Closing the top of an instrument's tower, this part ties seven station columns and a blank one together and carries a swinging screen arm. Datum: tower axis, angles from the front, y rearward; mm.
- Stands on three posts with M6 threads, radius 104.5, at 0° and ±130°.
- Top face level with the columns' tops; the posts are cut to suit.
- Eight column caps lie on it, each with an M5 screw at radius 100, every 32.5° from −113.75°.
- The arm's bearing housing has a 36 mm body that passes through and an 86 mm flange on top, with M5 screws at radius 36, at 60°, 180° and 300°.
- A 5 mm sensor passes at radius 25, −90°.
- Columns begin at radius 112; the rear panel's outer face is at y 83.4.
- Arm load: 44 N m, tilting.
- 200 a year.

Everything here is a flat outline with holes, so it is laser cut from 5052-H32 sheet, with no tool to pay for. Thickness is the real choice. At 6 mm the M5 screws get 7.5 turns of thread directly in the plate and need no nuts inside the tower. When 44 N m tips the 86 mm flange about its rim, a single far screw would see 44 / 0.079 = 560 N, which that thread bears easily.

The outline has a radius of 111.5, just inside the columns, and is cut straight at the panel's outer face. The centre hole is 36.4, so the housing drops in freely. Post holes are 6.6 and the sensor's hole is 5.5, which leaves 4 between it and the centre hole.

CAD program (build123d, mm):

```python
"""Tower plate."""

import math
from build123d import *

BAYS = 8
BAY_ANGLE = 32.5
CLEAR = {2.5: 2.9, 3: 3.4, 4: 4.5, 5: 5.5, 6: 6.6}
SENSOR_D = 5
TOWER_R, SHELL_T, SHEET_T, SHEET_BEND = 111.5, 1, 1.5, 2  # the tower's outside radius, the thickness of its sheet shell and of its rear panel, and the inside radius of the shell's bends
TOWER_WRAP = 130
TOWER_RUN = 12
PLATE_T, POST_D, POST_ANGLES = 6, 12, (-130, 0, 130)
POST_R = TOWER_R - SHELL_T - POST_D / 2
WRAP = math.radians(TOWER_WRAP)
PANEL_Y = -TOWER_R * math.cos(WRAP) + TOWER_RUN * math.sin(WRAP) + (SHEET_BEND + SHELL_T) * (1 + math.cos(WRAP))
BAY_SCREW_R = 100
BOSS_D = 36
BOSS_SCREW_R = 36
ARM_SENSOR_R = 25
UP = (0, 0, 1)


def polar(radius, angle):
    """A point on the floor plan; angles count from the front, toward the right."""
    return radius * math.sin(math.radians(angle)), -radius * math.cos(math.radians(angle))


def bay_angle(i):
    return (i - (BAYS - 1) / 2) * BAY_ANGLE


def facing(way, *points):
    """Places at these points whose z points that way."""
    return [Location(Plane(point, z_dir=way)) for point in points]


def level(z, points, way=UP):
    return facing(way, *[(x, y, z) for x, y in points])


def turned(points):
    """A solid of revolution about z through points (diameter, z)."""
    with BuildPart() as part:
        with BuildSketch(Plane.XZ):
            Polygon(*[(d / 2, z) for d, z in points], align=None)
        revolve(axis=Axis.Z)
    return part.part


def holes(places, d, depth, lead=0):
    """Holes that go in against each place's z, with a 45 degree lead-in or countersink."""
    mouth = [(d + 2 * lead, 0.5), (d + 2 * lead, 0), (d, -lead)] if lead else [(d, 0.5)]
    cutter = turned([(0, -depth), (0, 0.5), *mouth, (d, -depth)])
    with Locations(*places):
        add(cutter, mode=Mode.SUBTRACT)


POSTS = [polar(POST_R, a) for a in POST_ANGLES]
BAY_SCREWS = [polar(BAY_SCREW_R, bay_angle(i)) for i in range(BAYS)]
BOSS_SCREWS = [polar(BOSS_SCREW_R, a) for a in (60, 180, 300)]
ARM_SENSOR_AT = polar(ARM_SENSOR_R, -90)

with BuildPart() as plate:
    with BuildSketch():
        Circle(TOWER_R)
        with Locations((0, PANEL_Y + SHEET_T)):
            Rectangle(2 * TOWER_R, TOWER_R, align=(Align.CENTER, Align.MIN), mode=Mode.SUBTRACT)
        Circle(BOSS_D / 2 + 0.2, mode=Mode.SUBTRACT)
    extrude(amount=PLATE_T)
    holes(level(PLATE_T, BAY_SCREWS + BOSS_SCREWS), 5, PLATE_T)
    holes(level(PLATE_T, POSTS), CLEAR[6], PLATE_T)
    holes(level(PLATE_T, [ARM_SENSOR_AT]), CLEAR[SENSOR_D], PLATE_T)

result = plate.part
```
